The hub joins two legs of a rover's left rocker and swings on an 8 mm shaft; 50 a year. From the shaft's axis and the hub's inner face, its neighbours are:
two 608 bearings, outer faces 0 and 76 mm out, with an 11 mm spacer tube between; a 20 mm leg tube 24 mm out, running forward 31° below level, and another 59 mm out, running back 59° below level, their axes passing 8.7 mm above and 8.7 mm behind the shaft; a ball link 52 mm above the shaft and 12 mm out, on an M3 screw; and an 8 mm stop pin 18.5 mm behind the shaft, 8° above level, reaching 21 mm inboard. Each tube is held 15 mm from its end: the front one by two M3 dog-point set screws, parallel to the shaft, in thin nuts that lie inside the socket's wall; the rear one by an M3 x 30 screw and locknut, square to the shaft. Six 1.3 mm motor leads pass from the tubes to the inner face. A landing puts 75 N fore and aft on the link and 42 N on the rear wheel, 51.5 mm outboard of its tube and 93 mm behind the shaft.

Two skew sockets, a horn and hidden lead channels in one piece point to printing, here in PETG. A print won't hold a bearing fit, so both seats are bored afterwards, 0.06 mm under the bearing. The stop pin's seat is reamed.

The body is a block with two arms at right angles, as long as the bearings' spread. The sockets are 28 mm outside and 20.2 mm inside, a push fit. Under the wheel load the rear one sees about 3 MPa across its screw hole.

The horn is 8 mm thick and widens toward its foot, where 75 N gives under 3 MPa. A 5 mm rib props it sideways, because the link pulls beside it and not in its plane.

A 7 mm channel runs from each socket to the inner face, with a rounded mouth for the leads. A narrow land in the bore centres the spacer tube while the shaft is pushed in.

The model, in CadQuery:

```python
"""Left hub. The pivot is the Y axis; the inner face lies at y = 0."""

import math
import cadquery as cq

ROCKER_TILT = 14  # the rocker's legs stand square to each other, turned nose up by this; both sides stand alike, as on a flat floor
ROCKER_OFFSET = 8.7  # each leg's axis passes the pivot at this distance
HUB_Y = 96
FRONT_LEG_Y = 120
LEG_Y = 155
BODY_W = 168
ANGLE_T = 1.5
UPRIGHT_T = 6
B608 = (8, 12.5, 22, 7)  # bore, inner ring, outside, width
LEAD_IN, BREAK, PRESS = 0.5, 0.2, 0.06  # PRESS: interference in printed seats
TUBE_D = 20
SOCKET_D = 28
SOCKET_PLAY = 0.2
CROSS_HOLE_D, CROSS_IN, WIRE_POCKET_D = 3.3, 15, 14
LEG_NUT_SEAT = 11.8
BLOCK_HALF = 14.5
HUB_L, HUB_TOP, HUB_UNDER, HUB_END, HUB_CHAMFER = 76, 19, -16, 23, 4
HUB_SEAT, HUB_FRONT_SOCKET, HUB_REAR_SOCKET, HUB_EDGE_R = 19, 43, 46, 2.5
HUB_BLEND_R, HORN_BLEND_R, HORN_EDGE_R = 6, 1.2, 0.8
HUB_BORE, HUB_LAND_D, HUB_CHANNEL_D, HUB_CHANNEL_AT, HUB_CHANNEL_R, HUB_NOTCH_W = 18, 11.6, 7, 15, 1, 6
REAR_HEAD_SEAT, REAR_NUT_SEAT, NUT_TRAP = 13.5, 12, 5.7  # the rear socket's screw
HORN_Z, HORN_R, HORN_FOOT, HORN_T = 52, 5.5, 16, 8
GUSSET_T, GUSSET_L, GUSSET_Z, GUSSET_TOE_Z = 5, 25, 44, 22.5
ROCKER_STOP_D = 8
ROCKER_STOP_L = 50
ROCKER_STOP_R = 18.5
ROCKER_STOP_ANGLE = 172
JOINT_W = 30  # knuckle, housing and motor clamp, along their axes
Y = cq.Vector(0, 1, 0)


def ray(angle):
    """A direction in the side view, counted from forward toward up."""
    return cq.Vector(math.cos(math.radians(angle)), 0, math.sin(math.radians(angle)))


FRONT_WAY, FRONT_UP = ray(ROCKER_TILT - 45), ray(ROCKER_TILT + 45)
REAR_WAY, REAR_UP = -FRONT_UP, -FRONT_WAY
RAIL_Y = BODY_W / 2 - ANGLE_T
UPRIGHT_Y = RAIL_Y - ANGLE_T
ROCKER_STOP = ray(ROCKER_STOP_ANGLE) * ROCKER_STOP_R
ROCKER_STOP_Y = UPRIGHT_Y - UPRIGHT_T  # the pin reaches through the upright's slot
ROCKER_STOP_SEAT = ROCKER_STOP_Y + ROCKER_STOP_L - HUB_Y


def rod(start, way, d, length):
    return cq.Workplane(cq.Plane(start, normal=way)).circle(d / 2).extrude(length)


def seat(mouth, way, d, depth):
    """A bore with a lead-in chamfer."""
    lead_in = cq.Solid.makeCone(d / 2 + LEAD_IN, d / 2, LEAD_IN, mouth, way)
    return rod(mouth, way, d, depth).union(lead_in)


def hexagon(origin, x_dir, normal, across_flats):
    return cq.Workplane(cq.Plane(origin, x_dir, normal)).polygon(6, across_flats / math.cos(math.radians(30)))


def vee(offset, top, under, end, tilt=0):
    """The side view of a block with two arms at right angles."""
    arm = [ray(-45) * end + ray(45) * (offset + t) for t in (BLOCK_HALF, -BLOCK_HALF)]
    half = [((offset + BLOCK_HALF) * math.sqrt(2) - top, top), *[(p.x, p.z) for p in arm], ((offset - BLOCK_HALF) * math.sqrt(2) - under, under)]
    points = [ray(tilt) * x + ray(tilt + 90) * z for x, z in half + [(-x, z) for x, z in half[::-1]]]
    return [(p.x, p.z) for p in points]


HUB_LEGS = [(FRONT_UP * ROCKER_OFFSET + Y * (FRONT_LEG_Y - HUB_Y), FRONT_WAY, HUB_FRONT_SOCKET),
            (REAR_UP * ROCKER_OFFSET + Y * (LEG_Y - HUB_Y), REAR_WAY, HUB_REAR_SOCKET)]
CROSS_HOLES = [(foot + way * (HUB_SEAT + CROSS_IN), across) for (foot, way, _), across in zip(HUB_LEGS, (Y, REAR_UP))]  # middle and direction


def make_front_socket():
    """Along Z, from the end of the hub's arm; the blend at its root is cut off at the arm's width."""
    r, root_r = SOCKET_D / 2, SOCKET_D / 2 + HUB_BLEND_R
    blend_z = HUB_BLEND_R - BREAK
    reach = HUB_BLEND_R * math.sqrt(0.5)
    return (
        cq.Workplane("XZ")
        .moveTo(0, -HUB_BLEND_R)
        .lineTo(root_r, -HUB_BLEND_R)
        .lineTo(root_r, -BREAK)
        .threePointArc((root_r - reach, blend_z - reach), (r, blend_z))
        .lineTo(r, HUB_FRONT_SOCKET - HUB_END)
        .lineTo(0, HUB_FRONT_SOCKET - HUB_END)
        .close()
        .revolve(360, (0, 0, 0), (0, 1, 0))
        .intersect(cq.Workplane("XY").box(HUB_L, 2 * BLOCK_HALF, 2 * HUB_FRONT_SOCKET))
    )


(front, _, _), (rear, _, _) = HUB_LEGS
bolt = CROSS_HOLES[1][0]

hub = (
    cq.Workplane("XZ")
    .polyline(vee(ROCKER_OFFSET, HUB_TOP, HUB_UNDER, HUB_END, ROCKER_TILT))
    .close()
    .extrude(-HUB_L)
)
hub = hub.faces(">Y").edges().filter(lambda e: abs(e.Length() - 2 * BLOCK_HALF) > 0.01).chamfer(HUB_CHAMFER)
hub = hub.edges("|Y").filter(lambda e: e.Center().dot(ray(ROCKER_TILT + 90)) > HUB_UNDER + 1).fillet(HUB_EDGE_R)

horn = (
    cq.Workplane("XZ")
    .polyline([(-HORN_FOOT, 8), (HORN_FOOT, 8), (HORN_R - 0.2, HORN_Z + 1.4), (0.2 - HORN_R, HORN_Z + 1.4)])
    .close()
    .extrude(-HORN_T)
    .union(cq.Workplane("XZ").center(0, HORN_Z).circle(HORN_R).extrude(-HORN_T))
)
gusset = [(HORN_T - 1, 15), (HORN_T + GUSSET_L, 15), (HORN_T + GUSSET_L, GUSSET_TOE_Z), (HORN_T, GUSSET_Z), (HORN_T - 1, GUSSET_Z)]
rib = (
    cq.Workplane("YZ")
    .polyline(gusset)
    .close()
    .extrude(GUSSET_T / 2, both=True)
    .edges()
    .filter(lambda e: e.Center().y > HORN_T + 0.01 and e.Center().z > 16)
    .fillet(HORN_EDGE_R)
)
hub = hub.union(horn).union(rib)
roof = hub.faces(cq.selectors.DirectionSelector(ray(ROCKER_TILT + 90)))
hub = (
    roof.edges()
    .filter(lambda e: HORN_T - 0.01 < e.Center().y < HORN_T + GUSSET_L + 0.01 and abs(e.Center().x) < HORN_FOOT - 3)
    .fillet(HORN_BLEND_R)
)

arm_end = cq.Plane(front + FRONT_WAY * HUB_END, Y, FRONT_WAY)
hub = hub.union(make_front_socket().val().moved(cq.Location(arm_end)))
hub = hub.union(rod(rear + REAR_WAY * (HUB_END - 6), REAR_WAY, SOCKET_D, HUB_REAR_SOCKET - HUB_END + 6))

for foot, way, mouth in HUB_LEGS:
    # the bore for a leg tube, and the pocket for the leads behind it
    pocket = HUB_CHANNEL_AT - 3
    hub = hub.cut(seat(foot + way * mouth, -way, TUBE_D + SOCKET_PLAY, mouth - HUB_SEAT))
    hub = hub.cut(rod(foot + way * pocket, way, WIRE_POCKET_D, HUB_SEAT - pocket))
    hub = hub.cut(rod(foot + way * HUB_CHANNEL_AT, -Y, HUB_CHANNEL_D, foot.y))
    # a notch opens the channel into the socket's floor
    floor = cq.Plane(foot + way * HUB_CHANNEL_AT, -Y, way)
    notch = (
        cq.Workplane(floor)
        .circle((TUBE_D + SOCKET_PLAY) / 2)
        .extrude(HUB_SEAT - HUB_CHANNEL_AT)
        .intersect(cq.Workplane(floor).center(TUBE_D / 2, 0).rect(TUBE_D, HUB_NOTCH_W).extrude(HUB_SEAT - HUB_CHANNEL_AT))
    )
    hub = hub.cut(notch)

hub = (
    hub.faces("<Y")
    .edges("%CIRCLE")
    .filter(lambda e: abs(e.radius() - HUB_CHANNEL_D / 2) < 0.01)
    .fillet(HUB_CHANNEL_R)  # the leads' ways out
)

for middle, across in CROSS_HOLES:
    hub = hub.cut(rod(middle - across * (JOINT_W / 2 + 1), across, CROSS_HOLE_D, JOINT_W + 2))

# two pockets that open into the bore of the front socket
hub = hub.cut(hexagon(CROSS_HOLES[0][0], FRONT_WAY, Y, NUT_TRAP).extrude(LEG_NUT_SEAT, both=True))
hub = hub.cut(rod(bolt + REAR_UP * REAR_HEAD_SEAT, REAR_UP, 6.5, 2))  # spot face
hub = hub.cut(hexagon(bolt - REAR_UP * REAR_NUT_SEAT, Y, -REAR_UP, NUT_TRAP).extrude(3))

half = [(HUB_LAND_D / 2, 1), (HUB_BORE / 2, 5), (HUB_BORE / 2, HUB_L / 2), (0, HUB_L / 2)]  # the land centres the spacer
bore = (
    cq.Workplane("XY")
    .polyline([(r, HUB_L / 2 + y) for r, y in half] + [(r, HUB_L / 2 - y) for r, y in half[::-1]])
    .close()
    .revolve(360, (0, 0, 0), (0, 1, 0))
)
hub = hub.cut(bore)
hub = hub.cut(seat(cq.Vector(0, 0, 0), Y, B608[2] - PRESS, B608[3]))
hub = hub.cut(seat(cq.Vector(0, HUB_L, 0), -Y, B608[2] - PRESS, B608[3]))
hub = hub.cut(rod(cq.Vector(0, 0, HORN_Z), Y, CROSS_HOLE_D, HORN_T))

# a blind seat for the stop pin, reamed tight
point_d = ROCKER_STOP_D - 0.2
hub = hub.cut(seat(ROCKER_STOP, Y, ROCKER_STOP_D - PRESS, ROCKER_STOP_SEAT))
hub = hub.cut(cq.Workplane(obj=cq.Solid.makeCone(point_d / 2, 0, 0.3 * point_d, ROCKER_STOP + Y * ROCKER_STOP_SEAT, Y)))

result = hub
```
